Rear end piece of a servo motor, 6,000 a year, up to 100 C. Rear face z = 0; housing face z = 32.1.

- Housing: 61 mm bore, M3 threads at (±30, ±30), 3 mm dowel at (30, 17), dust-tight.
- Bearing: 10 x 26 x 8, z 27.1 to 35.1, 79 N sideways. It slides on a spring washer that needs 1.5 mm behind it.
- Two connectors: seats at x = -34.3, y = ±13.7, z = 19.1; 15 mm wire passages; M2.5 screws on a 19.8 mm square, 3.3 mm in, outside the seals.
- Encoder: 40 mm across, up to z 20.1; its hub and screw heads, 27 mm across, up to z 22.3; M3 fixings at (0, ±27), z 15.3.
- M3 fixings for sockets at (27, ±17), z 14.8, and an earth lug at (-21.5, 6), z 25.1.
- Stator leads with sockets 5.6 mm thick pass through on the +x side, near radius 22.
- Cover: M3 screws at (±17.5, ±29.5), 6.4 mm in. Four tabs, 2.3 mm wide at the middle of each side, reach 2 mm in and locate it on the room's walls; their outer faces are at x = 31.4 and -28.3, y = ±31.4.

Stay inside an 80 mm square.

So many seats at different heights would take long to mill from solid, so this is an A380 die casting. One core from the rear forms the room, with posts and bosses standing in it; its walls have 1.8 degrees of draft and the outside 0.9. Only the seats, holes and joint faces are machined.

A 3 mm web carries the bearing pocket. Pocket and spigot are turned in one chucking, so the bearing runs true to the housing. The pocket is 26.01 mm across, which lets the outer ring slide, and its floor lies 1.5 mm behind the bearing for the washer. The spigot has an O-ring groove.

The wall on the connector side is at least 5.8 mm thick. The M2.5 holes lie outside the connector seals, so they must stay blind, and they do. A curved window 7 mm wide in the web passes the stator's sockets. The M3 tie screws' heads sink into the rear face.

CAD program (FreeCAD, mm):

```python
"""End bell."""

import math

import FreeCAD as App
import Part
from FreeCAD import Vector

SQUARE = 70
MOUNT_Z = 140.1
COVER_H = 16.5
HOUSING_Z = 49
GASKET_SQUEEZED = 0.4
BELL_Z = COVER_H + GASKET_SQUEEZED
BELL_H = HOUSING_Z - BELL_Z
LEAD_IN, EDGE_BREAK, CAST_STOCK, CAST_FILLET = 0.5, 0.3, 0.5, 0.8
PITCH = {2: 0.4, 2.5: 0.45, 3: 0.5, 4: 0.7}
CLEARANCE = {2: 2.2, 2.5: 2.7, 3: 3.4, 4: 4.5}
DRILL_POINT = 0.3  # length of a 118 degree point, in diameters
SPIGOT_H, SPIGOT_PLAY = 4.4, 0.03
ORING_GROOVE_W = 2
ORING_GROOVE_DEPTH = 1.2
ORING_LAND = 1
DOWEL_AT = (30, 17)
DOWEL_SLIP = 3.03
DOWEL_DEPTH = 5.5
TIE_AT = 30
REAR_REGISTER_D = 61
REAR_BEARING = (10, 26, 8, 15.1)
REAR_BEARING_Z = 44
SEAT_OVER = 0.01
WAVE_ROOM = 1.5
BELL_SQUARE, BELL_CORNER_R, BELL_DRAFT = 70.2, 7.5, 0.9
ROOM_HALF, ROOM_CONNECTOR_SIDE, ROOM_DRAFT, ROOM_FILLET = 31.6, 28.5, 1.8, 2
TIE_BOSS_R, SCREW_BOSS_R, EARTH_BOSS_R = 4.3, 3.4, 3.1
WEB_T, REAR_BOSS_D, POCKET_FLOOR, POCKET_HOLE_D, SPIGOT_BORE = 3, 33, 2, 18, 55
WINDOW_R, WINDOW_W, WINDOW_FROM, WINDOW_SPAN = 22.3, 7, -62, 92  # way for the stator's leads with their sockets
SHORT_DRAFT = 3  # on low bosses, spigot and bearing pocket; more on the window and the hole in the pocket's floor
TIE_CBORE_D, TIE_CBORE_DEPTH = 6, 3.4
BOSS_CORE = (5.4, 21)  # cored holes: diameter, depth
COVER_SCREW_AT, COVER_TAP = (17.5, 29.5), (3, 7.5, 9.5)
POST_AT, POST_R, POST_TAP = 27, 2.8, (3, 7, 9)
EARTH_AT, EARTH_Z = (-21.5, 6), 42
SEAT_X, WIRE_HOLE_D, CONNECTOR_TAP = -34.3, 15, (2.5, 4, 4.7)  # the screws lie outside the O-rings, so their holes are blind
WIRE_HOLE_DEPTH = 8
ENCODER_TOP = 37
TETHER_T = 0.2
TETHER_DROP = 5
TETHER_REACH = 30.6
POST_Z = ENCODER_TOP - TETHER_DROP + TETHER_T
EAR_Z = POST_Z - CAST_STOCK
SWIVEL_Z = MOUNT_Z - 104.1
CONNECTOR_Y = 13.7
BASE_HOLES = 19.8


def four_corners(x, y):
    return [(x, y), (-x, y), (-x, -y), (x, -y)]


TIE_SCREWS, COVER_SCREWS = four_corners(TIE_AT, TIE_AT), four_corners(*COVER_SCREW_AT)
BASE_SCREWS = four_corners(BASE_HOLES / 2, BASE_HOLES / 2)
POSTS = [(0, POST_AT), (0, -POST_AT)]
SOCKET_POSTS = [(POST_AT, side * DOWEL_AT[1]) for side in (-1, 1)]  # the second is also the dowel's boss


def slope(angle):
    return math.tan(math.radians(angle))


def revolved(points):
    """A round piece about z, from the (radius, z) corners of its half section."""
    corners = [Vector(r, 0, z) for r, z in points]
    section = Part.Face(Part.makePolygon(corners + corners[:1]))
    return section.revolve(Vector(0, 0, 0), Vector(0, 0, 1), 360)


def drilled_hole(d, depth):
    """A blind hole, down from z = 0."""
    return revolved([(0, 0), (d / 2, 0), (d / 2, -depth), (0, -depth - DRILL_POINT * d)])


def tapped_hole(d, depth, drilled):
    core_d = d - PITCH[d]
    return revolved([
        (0, 0), (d / 2, 0), (d / 2, -depth), (core_d / 2, -depth),
        (core_d / 2, -drilled), (0, -drilled - DRILL_POINT * core_d)])


def band(r0, r1, z0, z1):
    return revolved([(r0, z0), (r1, z0), (r1, z1), (r0, z1)])


def polar(r, angle):
    return Vector(r * math.cos(math.radians(angle)), r * math.sin(math.radians(angle)), 0)


def arc(centre, r, start, end):
    """A level arc between two angles, clockwise if the end is the smaller."""
    return Part.Arc(*[centre + polar(r, angle) for angle in (start, (start + end) / 2, end)])


def closed_outline(arcs):
    """A wire through the arcs in their order, with straight lines across the gaps."""
    edges = []
    for this, following in zip(arcs, arcs[1:] + arcs[:1]):
        edges.append(this.toShape())
        if this.EndPoint.distanceToPoint(following.StartPoint) > 1e-5:
            edges.append(Part.LineSegment(this.EndPoint, following.StartPoint).toShape())
    return Part.Wire(edges)


def drafted(outline, z, height, angle, *where):
    """A solid up from z that narrows by the draft angle, or widens if it is negative."""
    return Part.makeLoft([outline(z, 0, *where), outline(z + height, height * slope(angle), *where)], True, True)


WEB_UNDER = BELL_H - WEB_T
POCKET_TOP = REAR_BEARING_Z + REAR_BEARING[2] + LEAD_IN - BELL_Z
POCKET_BOTTOM = REAR_BEARING_Z - WAVE_ROOM - BELL_Z
BOSS_BOTTOM = POCKET_BOTTOM - POCKET_FLOOR
POCKET_R = (REAR_BEARING[1] + SEAT_OVER) / 2
REAR_SPIGOT_R, SPIGOT_TOP = (REAR_REGISTER_D - SPIGOT_PLAY) / 2, BELL_H + SPIGOT_H
REAR_SPIGOT_PROFILE = [(REAR_SPIGOT_R - LEAD_IN, SPIGOT_TOP), (REAR_SPIGOT_R, SPIGOT_TOP - LEAD_IN), (REAR_SPIGOT_R, BELL_H)]
POCKET_PROFILE = [(POCKET_R + LEAD_IN, POCKET_TOP), (POCKET_R, POCKET_TOP - LEAD_IN), (POCKET_R, POCKET_BOTTOM)]


def core_pin(d, depth):
    """A cored hole, down from z = 0."""
    return Part.makeCone(d / 2 - depth * slope(ROOM_DRAFT), d / 2, depth, Vector(0, 0, -depth))


def room_outline(z, inset):
    """The room's walls and the bosses in them, counterclockwise, with rounded corners."""
    # each boss with the directions of the walls before and after it
    bosses = [
        (TIE_SCREWS[0], TIE_BOSS_R, 0, 90),
        (COVER_SCREWS[0], SCREW_BOSS_R, 90, 90),
        (COVER_SCREWS[1], SCREW_BOSS_R, 90, 90),
        (TIE_SCREWS[1], TIE_BOSS_R, 90, 180),
        (TIE_SCREWS[2], TIE_BOSS_R, 180, 270),
        (COVER_SCREWS[2], SCREW_BOSS_R, 270, 270),
        (COVER_SCREWS[3], SCREW_BOSS_R, 270, 270),
        (TIE_SCREWS[3], TIE_BOSS_R, 270, 360),
    ]
    arcs = []
    for (x, y), r, before, after in bosses:
        at, reach = Vector(x, y, z), r + ROOM_FILLET

        def lean(wall):
            distance = ROOM_CONNECTOR_SIDE if wall == 180 else ROOM_HALF
            return math.degrees(math.asin((distance - ROOM_FILLET - at.dot(polar(1, wall))) / reach))

        start, end = before - 90 + lean(before), after - 270 - lean(after)
        arcs += [
            arc(at + polar(reach, start), ROOM_FILLET - inset, before, start + 180),
            arc(at, r + inset, start, end),
            arc(at + polar(reach, end), ROOM_FILLET - inset, end + 180, after),
        ]
    return closed_outline(arcs)


def post_outline(z, inset, at, toward_wall):
    near = Vector(*at, z)
    far = near + polar(2 * POST_R, toward_wall)
    r = POST_R - inset
    return closed_outline([
        arc(far, r, toward_wall - 90, toward_wall + 90),
        arc(near, r, toward_wall + 90, toward_wall + 270)])


def bell_core():
    """The room that the die's core leaves in the end bell."""
    core = drafted(room_outline, -CAST_STOCK, WEB_UNDER + CAST_STOCK, ROOM_DRAFT)
    core = core.makeFillet(CAST_FILLET, [e for e in core.Edges if e.CenterOfMass.z > WEB_UNDER - 0.001])
    for at, r, z in (((0, 0), REAR_BOSS_D / 2, BOSS_BOTTOM), (EARTH_AT, EARTH_BOSS_R, EARTH_Z - BELL_Z)):
        h = WEB_UNDER - z
        core = core.cut(Part.makeCone(r, r + h * slope(SHORT_DRAFT), h, Vector(*at, z)))
    post_h = WEB_UNDER - (POST_Z - BELL_Z) + CAST_STOCK
    for at, toward_wall in zip(POSTS + SOCKET_POSTS, (90, -90, 0, 0)):
        core = core.cut(drafted(post_outline, WEB_UNDER - post_h, post_h, -ROOM_DRAFT, at, toward_wall))
    return core


def casting_outline(z, inset):
    middle = BELL_SQUARE / 2 - BELL_CORNER_R
    return closed_outline([
        arc(Vector(x, y, z), BELL_CORNER_R - inset, 90 * i, 90 * i + 90)
        for i, (x, y) in enumerate(four_corners(middle, middle))])


def window_outline(z, inset):
    centre, r = Vector(0, 0, z), WINDOW_W / 2 - inset
    start, end = WINDOW_FROM, WINDOW_FROM + WINDOW_SPAN
    return closed_outline([
        arc(centre, WINDOW_R + r, start, end),
        arc(centre + polar(WINDOW_R, end), r, end, end + 180),
        arc(centre, WINDOW_R - r, end, start),
        arc(centre + polar(WINDOW_R, start), r, start + 180, start + 360)])


def bell_casting():
    casting = drafted(casting_outline, -CAST_STOCK, BELL_H + 2 * CAST_STOCK, BELL_DRAFT)
    short_slope, top = slope(SHORT_DRAFT), SPIGOT_TOP + CAST_STOCK
    casting = casting.fuse(Part.makeCone(
        REAR_SPIGOT_R + CAST_STOCK + short_slope * SPIGOT_H, REAR_SPIGOT_R + CAST_STOCK, SPIGOT_H,
        Vector(0, 0, BELL_H + CAST_STOCK)))
    for at in COVER_SCREWS:
        casting = casting.cut(core_pin(*BOSS_CORE).translated(Vector(*at, BELL_H + CAST_STOCK)))
    mouth = POCKET_R - EDGE_BREAK
    front = revolved([
        (0, BOSS_BOTTOM), (POCKET_HOLE_D / 2, BOSS_BOTTOM), (POCKET_HOLE_D / 2 + 2 * short_slope * POCKET_FLOOR, POCKET_BOTTOM + CAST_STOCK),
        (mouth - short_slope * (POCKET_TOP - POCKET_BOTTOM), POCKET_BOTTOM + CAST_STOCK), (mouth, POCKET_TOP), (REAR_BOSS_D / 2, POCKET_TOP),
        (REAR_BOSS_D / 2 + LEAD_IN, BELL_H), (SPIGOT_BORE / 2 - LEAD_IN, BELL_H), (SPIGOT_BORE / 2, top), (0, top)])
    front = front.makeFillet(CAST_FILLET, [
        e for e in front.Edges if isinstance(e.Curve, Part.Circle) and abs(e.CenterOfMass.z - BELL_H) < 0.1])
    casting = casting.cut(front)
    casting = casting.cut(bell_core())
    return casting.cut(drafted(window_outline, WEB_UNDER, WEB_T + CAST_FILLET, -2 * SHORT_DRAFT))


def connector_seat(side):
    """The middle of a connector's seat: z out of the end bell, x toward the housing; side -1 is power, 1 is feedback."""
    return App.Placement(Vector(SEAT_X, side * CONNECTOR_Y, SWIVEL_Z - BELL_Z), App.Rotation(Vector(0, 1, 0), -90))


def from_below(hole, x, y, z):
    """The hole turned over, up from z."""
    return hole.rotated(Vector(0, 0, 0), Vector(1, 0, 0), 180).translated(Vector(x, y, z))


bell = bell_casting()
over = SPIGOT_TOP + 2 * CAST_STOCK
bell = bell.cut(revolved([(0, SPIGOT_TOP), *REAR_SPIGOT_PROFILE, (SQUARE, BELL_H), (SQUARE, over), (0, over)]))
bell = bell.cut(revolved([(0, POCKET_TOP), *POCKET_PROFILE, (0, POCKET_BOTTOM)]))
bell = bell.cut(band(REAR_REGISTER_D / 2 - ORING_GROOVE_DEPTH, REAR_REGISTER_D / 2, BELL_H + ORING_LAND, BELL_H + ORING_LAND + ORING_GROOVE_W))
bell = bell.common(Part.makeBox(2 * SQUARE, 2 * SQUARE, SQUARE, Vector(SEAT_X, -SQUARE, 0)))

# the seats for the encoder's fixings
seat_w, seat_l = 3 * POST_R, 2 * (TETHER_REACH + EDGE_BREAK)
bell = bell.cut(Part.makeBox(seat_w, seat_l, 2 * CAST_STOCK, Vector(-seat_w / 2, -seat_l / 2, POST_Z - BELL_Z - 2 * CAST_STOCK)))

for at in TIE_SCREWS:
    bell = bell.cut(Part.makeCylinder(CLEARANCE[3] / 2, SPIGOT_TOP, Vector(*at, 0)))
    bell = bell.cut(Part.makeCylinder(TIE_CBORE_D / 2, TIE_CBORE_DEPTH, Vector(*at, 0)))
for at in COVER_SCREWS:
    bell = bell.cut(from_below(tapped_hole(*COVER_TAP), *at, 0))
for places, z in ((POSTS, POST_Z - BELL_Z), (SOCKET_POSTS, EAR_Z - BELL_Z)):
    for at in places:
        bell = bell.cut(from_below(tapped_hole(*POST_TAP), *at, z))

bell = bell.cut(Part.makeCylinder(3 / 2, HOUSING_Z - EARTH_Z, Vector(*EARTH_AT, EARTH_Z - BELL_Z)))
bell = bell.cut(drilled_hole(DOWEL_SLIP, DOWEL_DEPTH).translated(Vector(*DOWEL_AT, BELL_H)))

for side in (-1, 1):
    seat = connector_seat(side)
    wire_hole = Part.makeCylinder(WIRE_HOLE_D / 2, WIRE_HOLE_DEPTH, Vector(0, 0, -WIRE_HOLE_DEPTH))
    bell = bell.cut(wire_hole.transformed(seat.toMatrix()))
    for at in BASE_SCREWS:
        screw = seat * App.Placement(Vector(*at, 0), App.Rotation())
        bell = bell.cut(tapped_hole(*CONNECTOR_TAP).transformed(screw.toMatrix()))

result = bell.removeSplitter()
Part.show(result)
```
